Two sealed lamps light the duct ahead of a cleaning robot and behind it. They need one common housing on the robot's flat deck.

- Each lamp is 42 mm across and 28 mm long, with a 4 mm boss on its back and an M4 thread in its side, 16 mm behind the face.
- The deck has two M4 screw holes 120 mm apart, used from below. The lamps face outward, away from each other.
- Midway between the screws the lead comes up through a rubber grommet, 11 mm across and 4 mm high above the deck.
- The lamps' common axis lies along the deck. Neighbours stand 24.8 mm from it on one side and 26 mm on the other.
- Knocks against duct joints, dust, wiping with disinfectant.
- A lamp is changed without opening its wiring space from above.
- 300 housings a year.

A plain tube holds both lamps in line and protects the wiring between them. I cut it from 6061 tube, 46 × 2.5 mm, whose 23 mm radius clears both neighbours. With the screws 120 mm apart and each lamp's thread 16 mm behind its face, 152 mm brings the faces flush with the ends.

The drawn bore is 41 mm and not accurate enough to locate a lamp, so each end is turned out to 42.1 mm, 29 mm deep. The wall there is still 1.95 mm.

Three holes lie in one line on the deck side. Two of 4.5 mm let the deck's screws pass into the lamps' own threads, so each screw holds lamp and tube together. The middle one is 13 mm, and drops over the grommet's 11 mm rim. The top has no holes through which dust or water could enter.

The part in CadQuery (millimetres):

```python
"""Lamp tube. Its holes face +x, toward the deck."""

import cadquery as cq

CLEAR = {2.5: 2.9, 3: 3.4, 4: 4.5, 5: 5.5, 6: 6.6}
LEAD_IN = 0.4
TUBE_D = 46
TUBE_WALL = 2.5
TUBE_L = 152
TUBE_EYE = 13
LAMP_D = 42
LAMP_L = 28
LAMP_SCREW = 16

LAMP_SEAT, SEAT_L = LAMP_D + 0.1, LAMP_L + 1  # bored, since the drawn bore strays too far
TUBE_BORE = TUBE_D - 2 * TUBE_WALL

seat = cq.Workplane("XY").circle(LAMP_SEAT / 2).extrude(SEAT_L)

tube = (
    cq.Workplane("XY")
    .circle(TUBE_D / 2)
    .circle(TUBE_BORE / 2)
    .extrude(TUBE_L)
    .cut(seat)
    .cut(seat.translate((0, 0, TUBE_L - SEAT_L)))
)

# a lead-in on every edge that stands out
tube = tube.faces("<Z or >Z").edges().chamfer(LEAD_IN)
tube = (
    tube.edges("%CIRCLE")
    .edges(cq.selectors.RadiusNthSelector(0))
    .chamfer((LAMP_SEAT - TUBE_BORE) / 2 / 3)
)

for z, d in ((LAMP_SCREW, CLEAR[4]), (TUBE_L / 2, TUBE_EYE), (TUBE_L - LAMP_SCREW, CLEAR[4])):
    tube = tube.cut(
        cq.Workplane("YZ", origin=(TUBE_D / 2, 0, z)).circle(d / 2).extrude(-3 * TUBE_WALL)
    )

result = tube
```
